On each side of a pool robot an endless track links the front and rear rollers, so that both turn together. In side view, with y from the middle and z from the pool floor, it runs round two wheels at y ±175, z 55, with 22 grooves of HTD 8M form and a 54.6 mm rim, and over a 16-groove pulley at y 0, z 111.3, with a 37.9 mm rim. Guide wheels of 26 mm press on its outside, at y/z -46/125 and 46/119.5 on the left side and at 46/125 and -46/119.5 on the right. There is room for 22.8 mm of width. On the outer side, 3.4 mm is free between the wheels' teeth and their 74 mm caps, over which the track must be fitted. A jammed front roller pulls about 75 N; normal pull is under 10 N. Chlorinated water and sun act on it. Yearly need: 24,000.

Fitting decides the build. The track must stretch over 74 mm caps to reach 54.6 mm rims, so it has no cord. I take hard EPDM, 85 Shore A, which stands chlorine and sun, and press it in a mould.

Plain rubber keeps its length in the middle of its thickness. With a band 22 mm wide and 6.6 mm thick, the middle runs 3.3 mm outside the rims, where the 22 grooves are 8.75 mm apart. That is the track's pitch, and 105 teeth close the loop.

A jam pulls 75/(22 x 6.6) = 0.5 MPa. The track will stretch then, which I accept for a rare case.

A rib 2.5 mm wide along the outer edge runs in the 3.4 mm channel between teeth and caps, and keeps the track in line. Outside are 76 lugs, 5 mm high. The guide wheels run on them and press 1.5 mm into the path, which sets the tension.

The part in build123d (millimetres):

```python
"""Track. Hard rubber, 85 Shore A, without a cord, so that it stretches over the wheels' caps. x and y are the robot's y and z."""

import math
from build123d import *

ROLLER_D = 110
ROLLER_Y = 175
ROLLER_PHASE = 65.5
AXLE_Z = ROLLER_D / 2
WHEEL_X = 163
PITCH = 8
WHEEL_TEETH = 22
PULLEY_TEETH = 16
DRIVE_Z = 111.3
TRACK_W = 22
TRACK_PITCH = 8.75
TRACK_BAND = 6.6
LUGS = 76
LUG_H = 5
TRACK_TOOTH, TRACK_RIB = (2.4, 1.7, 1.9, 2.9), 2.5  # a rib along the outer edge runs between the wheels' teeth and their caps, and keeps the track in line
GUIDES = [(46, 125), (-46, 119.5)]
GUIDE_D = 26
GUIDE_PRESS = 1.5  # the guide wheels press so far into the track's path, which tensions it


def polar(r, angle, centre=(0, 0)):
    return centre[0] + r * math.cos(math.radians(angle)), centre[1] + r * math.sin(math.radians(angle))


def pitch_r(teeth, pitch=PITCH):
    return teeth * pitch / (2 * math.pi)


class Loop:
    """The pitch line of a belt, clockwise round wheels (centre, radius), of which the rear roller's is the last. One on the belt's back has a negative radius."""

    def __init__(self, pitch, *wheels):
        pairs = list(zip(wheels, wheels[1:] + wheels[:1]))
        normals = [math.degrees(math.atan2(b[1] - a[1], b[0] - a[0]) + math.asin((r2 - r1) / math.dist(a, b))) + 90 for (a, r1), (b, r2) in pairs]
        self.parts, self.length = [], 0
        for k, ((centre, r), (following, r2)) in enumerate(pairs):
            start, end = normals[k - 1], normals[k]
            bend = math.radians((start - end) % 360 if r > 0 else (end - start) % 360) * abs(r)
            self.parts.append((self.length, bend, centre, r, start))
            self.length += bend + math.dist(polar(r, end, centre), polar(r2, end, following))
        count, groove = round(self.length / pitch), self.parts[-1][0] + math.radians(start - ROLLER_PHASE) * r
        self.pitch = self.length / count
        self.teeth = [groove + k * self.pitch for k in range(count)]

    def point(self, s, h):
        """s along the pitch line and h outside it."""
        s %= self.length
        first, bend, centre, r, start = [part for part in self.parts if part[0] <= s][-1]
        normal = start - math.degrees(min(s - first, bend) / r)
        return polar(max(s - first - bend, 0), normal - 90, polar(r + h, normal, centre))

    def run(self, a, b, h):
        p, m, q = (Vector(*self.point(s, h)) for s in (a, (a + b) / 2, b))
        return Edge.make_line(p, q) if ((p + q) / 2 - m).length < 0.01 else Edge.make_three_point_arc(p, m, q)

    def smooth(self, h):
        """The whole loop, h outside the pitch line."""
        marks = [s for first, bend, *_ in self.parts for s in (first, first + bend)] + [self.length]
        return Wire([self.run(a, b, h) for a, b in zip(marks, marks[1:])])

    def inside(self, land, tooth):
        """Evenly spaced teeth, on a land that lies so far inside the pitch line."""
        (foot, waist, shoulder, deep), edges = tooth, []
        for s in self.teeth:
            spots = [self.point(s + u, -land - depth) for u, depth in ((-foot, 0), (-waist, shoulder), (0, deep), (waist, shoulder), (foot, 0))]
            edges += [Edge.make_line(*spots[:2]), Edge.make_three_point_arc(*spots[1:4]), Edge.make_line(*spots[3:]), self.run(s + foot, s + self.pitch - foot, -land)]
        return Wire(edges)


def track_loop():
    """The left track; the right one is its twin, turned end for end."""
    wheel, pulley = (pitch_r(teeth, TRACK_PITCH) for teeth in (WHEEL_TEETH, PULLEY_TEETH))
    front, rear = (((-y, z), GUIDE_PRESS - GUIDE_D / 2 - LUG_H - TRACK_BAND / 2) for y, z in GUIDES)
    return Loop(TRACK_PITCH, ((-ROLLER_Y, AXLE_Z), wheel), front, ((0, DRIVE_Z), pulley), rear, ((ROLLER_Y, AXLE_Z), wheel))


def lugged(loop):
    """The track's outside."""
    back, top, step, edges = TRACK_BAND / 2, TRACK_BAND / 2 + LUG_H, loop.length / LUGS, []
    for s in (k * step for k in range(LUGS)):
        foot, crest = [loop.point(s + u, back) for u in (-2.3, 2.3)], [loop.point(s + u, top - 1.1) for u in (-1.3, 1.3)]
        edges += [Edge.make_line(foot[0], crest[0]), Edge.make_three_point_arc(crest[0], loop.point(s, top), crest[1]), Edge.make_line(crest[1], foot[1]), loop.run(s + 2.3, s + step - 2.3, back)]
    return Wire(edges)


def axial(x, spot=(0, 0), turn=0, way=1):
    """A place at x and (y, z) whose z points along way * x, turned about the robot's x axis."""
    return Location(Plane((x, *spot), x_dir=(0, way, 0), z_dir=(way, 0, 0))) * Rot(0, 0, turn if way > 0 else 180 - turn)


SIDES = (1, -1)
ROLLERS = ((-ROLLER_Y, AXLE_Z), (ROLLER_Y, AXLE_Z))
wheels = [axial(way * WHEEL_X, spot, ROLLER_PHASE, way) for spot in ROLLERS for way in SIDES]

loop, land = track_loop(), TRACK_BAND / 2
with BuildPart() as track:
    extrude(Face(lugged(loop), [loop.inside(land, TRACK_TOOTH)]), amount=TRACK_W, dir=(0, 0, 1))
    extrude(Face(loop.smooth(0), [loop.smooth(-land - TRACK_TOOTH[3] - 0.3)]), amount=TRACK_RIB, dir=(0, 0, 1))

result = track.part
```
